A rope tensioner has to be mounted on the vertical side of a hollow crane beam whose wall is 8 mm thick and whose inside can't be reached. The tensioner weighs 12 kg and has a base 290 by 130 mm and 18 mm thick, with holes for M12 at 125 mm either side of its middle; its rope runs vertically 165 mm in front of the base, and 1 kN of pull should be allowed for. The base's middle sits 110 mm above the beam's lower edge. Twenty mountings a year are needed, for indoor use.

An 8 mm wall gives M12 fewer than five turns of thread, and no nut can be held behind it. So the beam gets a welded pad of 15 mm S355 with two tapped M12 holes. An M12 × 30 bolt leaves 12 mm of thread behind the 18 mm base, one bolt diameter, and stops 3 mm short of the beam's wall.

The rope's pull tips the base with 1 kN × 165 mm = 165 N m. Over the 65 mm from the bolt line to the base's edge that is 2.5 kN, or about 1.3 kN a bolt, which is little for M12.

The pad measures 300 by 140 mm, 5 mm more than the base all round, so the base seats fully. It is laser-cut, and tapped right through before welding: afterwards the beam's wall closes the holes, and the 3 mm behind the bolts is too short for the lead of an ordinary M12 tap, which takes 3.5 to 5 mm. While the pad is welded, bolts screwed in no deeper than its back keep spatter out of the threads.

The model, in build123d:

```python
"""Tensioner pad."""

from build123d import *

SIDES = (-1, 1)
RIB = 15
GOVERNOR_BOLTS = [(s * 125, 0) for s in SIDES]


def span(x0, x1, y0, y1):
    return [(x0, y0), (x1, y0), (x1, y1), (x0, y1)]


def centred(w, h):
    return span(-w / 2, w / 2, -h / 2, h / 2)


def plate(outline, thick, *holes, windows=()):
    """A profile-cut plate about z = 0. holes: (diameter, places); windows: outlines, with rounded corners."""
    with BuildPart() as part:
        with BuildSketch():
            Polygon(*outline, align=None)
            for d, spots in holes:
                with Locations(*spots):
                    Circle(d / 2, mode=Mode.SUBTRACT)
        extrude(amount=thick / 2, both=True)
        for window in windows:
            with BuildSketch() as cut:
                Polygon(*window, align=None)
                fillet(cut.vertices(), 10)
            extrude(amount=thick, both=True, mode=Mode.SUBTRACT)
    return part.part


result = plate(centred(300, 140), RIB, (12, GOVERNOR_BOLTS))
```
